- A touchscreen sits in a thin sheet-steel box with an open back. Along each side of that back, something must take the screws of the rear cover and of the bracket that carries the box.
- Datum: the box's middle, x across, y up.
- Screws: M4, at x = ±96 and y = 50, 5 and −65, driven from behind. The upper two on each side carry the box; the lowest holds only the cover.
- Box: inner faces at x = ±108.5 and y = ±83.5. The part is welded inside, flush with the rear edge.
- Space inside the box: free from the rear edge to 35 mm deep.
- Load: a 50 N push at the screen's lower edge, which pulls about 30 N on each top screw.
- The cover comes off for service. 400 a year.

These screws carry the box and are undone for service, so they need real threads. The box's own thin sheet would hold only about two turns of M4. A strip 4 mm thick holds more than five, which is ample for 30 N.

A flat bar shape is enough. At 25 mm wide, with the holes on its centre line, the strip's outer edge touches the box's side at x = 108.5, where it is welded. It is 165 mm long, 1 mm short of the box at each end, so it drops in past the folded rims.

Both strips are the same piece. The holes lie on the centre line and go right through, so there is no left or right hand.

Mild steel welds readily to the box. The outline is laser cut, then the three holes are drilled and tapped. The threads are masked when the welded box is powder coated.

The part in FreeCAD (millimetres):

```python
"""Screen strip. x = 0 is its own centre line, 96 mm from the box's middle; y = 0 is the box's middle; z = 0 is the box's rear edge, and z rises toward the screen."""

import FreeCAD as App
import Part
from FreeCAD import Vector

T = 1.5  # cabinet sheet, and its inner bend radius
SCREEN_BOX = (220, 170, 76)
STRIP_T, STRIP_W, STRIP_HOLES = 4, 25, (50, 5, -65)

length = SCREEN_BOX[1] - 2 * T - 2
strip = Part.makeBox(STRIP_W, length, STRIP_T, Vector(-STRIP_W / 2, -length / 2, 0))
upright = [e for e in strip.Edges if e.BoundBox.ZLength > STRIP_T / 2]
strip = strip.makeFillet(1, upright)

holes = [Part.makeCylinder(4 / 2, STRIP_T + 2, Vector(0, y, -1)) for y in STRIP_HOLES]
strip = strip.cut(holes)

result = strip
Part.show(result)
```
